- Swivelling housing for the driven axle of a robot vacuum cleaner. It turns endlessly under the gearbox and carries that end of the robot.
- Heights are from the floor, on the swivel axis.
- Above: a fixed ABS bush, outside 10 mm, lower face at 19.4, top at 28.8. Its bore tapers from 6.2 to 6.0 mm and has a 0.3 mm lead-in.
- Through the middle: a 3 mm steel shaft, with a gear above it whose web is at 29.0.
- Inside: a face gear 17.4 mm across with its hub's top at 17.4, over a 3 mm axle at 11. The axle carries a pinion 8.6 mm across, whose outer end is 8.8 mm from the swivel axis. The axle is laid in from below.
- Wheels' inner faces 11.3 mm either side of the axis.
- A cap closes the housing at 6.2; its two hooks, 8 mm wide, catch at 19.1, in front and behind. Its two tongues, 3.2 mm wide, rise within the side walls to 9.4 and keep the axle from dropping.
- Load 2.6 N upward, and 1.3 N sideways at the floor. Swivel friction under 6 mN m.
- 100,000 a year.

Shaft and axle turn in this piece, and it turns in the bush, so it is moulded in acetal and serves as its own bearing, greased.

- **Swivel.** A 6 mm journal rises to 28.9 and tapers with the bush, so the play stays at 0.2 mm. The sideways 1.3 N acts 28.8 mm below the bush's top. Over 9.4 mm of bush that becomes only 1.3 × 28.8 / 9.4 = 4 N at its lower end.
- **Thrust.** A raised ring 8.4 mm across bears on the bush. At friction 0.2 it costs 2.6 × 0.2 × 3.8 = 2 mN m.
- **Shaft.** The bore is 3.15 mm over its lowest 2.8 mm only. Above that it widens slightly, so the core draws upward.
- **Axle.** Round-ended slots in both side walls open downward and widen by 2° a side, which lets the axle drop in and the mould open.

The box is 22 mm square, 0.3 mm short of each wheel. Its 1.6 mm walls leave a cavity 18.8 mm wide at the mouth and 18.6 at the face gear.

CAD program (CadQuery, mm):

```python
"""Turret carrier."""

import math
import cadquery as cq

WALL = 1.6  # side walls
THIN = 1.4  # roof, and web of the gear above
RIB_DRAFT = 0.6  # degrees a side, on box, cavity, journal and upper bore
LEAD_IN = 0.3
FACE_W = 3
STEM_RUNNING_BORE = 3.15
GEAR_Z = 27.4
JOURNAL_D = 6
JOURNAL_Z = 19.4
TURRET_WEB_Z = GEAR_Z + FACE_W - THIN  # bush and journal reach up into the turret gear
JOURNAL_TOP = TURRET_WEB_Z - 0.1
WHEEL_D = 22
AXLE_Z = WHEEL_D / 2
CARRIER_W, CARRIER_Z, CARRIER_ROOF_Z = 22, 6.2, 17.5
THRUST_D = 8.4  # greased shoulder that bears the turret's 2.6 N


def lean(height, draft=RIB_DRAFT):
    return height * math.tan(math.radians(draft))


def drafted(width, corner, z0, z1):
    """Extrudes a rounded square from z0 up to z1, narrowing by the draft on its way."""
    plan = cq.Sketch().rect(width, width).vertices().fillet(corner)
    return cq.Workplane("XY", origin=(0, 0, z0)).placeSketch(plan).extrude(z1 - z0, taper=RIB_DRAFT)


def turned(*corners):
    """Revolves a section of (radius, height) corners about z."""
    return cq.Workplane("XZ").polyline(corners).close().revolve(360, (0, 0, 0), (0, 1, 0))


top = CARRIER_ROOF_Z + THIN
carrier = drafted(CARRIER_W, 4, CARRIER_Z, top)
carrier = carrier.cut(drafted(CARRIER_W - 2 * WALL, 4 - WALL, CARRIER_Z, CARRIER_ROOF_Z))

thrust = cq.Workplane("XY", origin=(0, 0, top)).circle(THRUST_D / 2).extrude(JOURNAL_Z - 0.05 - top)
r = JOURNAL_D / 2 - lean(JOURNAL_TOP - top)
journal = turned(
    (0, top), (JOURNAL_D / 2, top), (r, JOURNAL_TOP - LEAD_IN), (r - LEAD_IN, JOURNAL_TOP), (0, JOURNAL_TOP)
)
carrier = carrier.union(thrust).union(journal)

# the shaft's lower bearing, with a lead-in at its mouth, and the drafted upper bore
bore_r = STEM_RUNNING_BORE / 2
bore = turned(
    (0, CARRIER_ROOF_Z),
    (bore_r + LEAD_IN, CARRIER_ROOF_Z),
    (bore_r, CARRIER_ROOF_Z + LEAD_IN),
    (bore_r, top + THIN),
    (bore_r + lean(JOURNAL_TOP - top - THIN), JOURNAL_TOP),
    (0, JOURNAL_TOP),
)
carrier = carrier.cut(bore)

# a round-ended slot for a shaft that lies along x; it widens toward its mouth
mouth = bore_r + lean(AXLE_Z - CARRIER_Z, 2)
saddle = (
    cq.Workplane("YZ")
    .moveTo(-bore_r, AXLE_Z)
    .threePointArc((0, AXLE_Z + bore_r), (bore_r, AXLE_Z))
    .lineTo(mouth, CARRIER_Z)
    .lineTo(-mouth, CARRIER_Z)
    .close()
    .extrude(CARRIER_W, both=True)
)
result = carrier.cut(saddle)
```
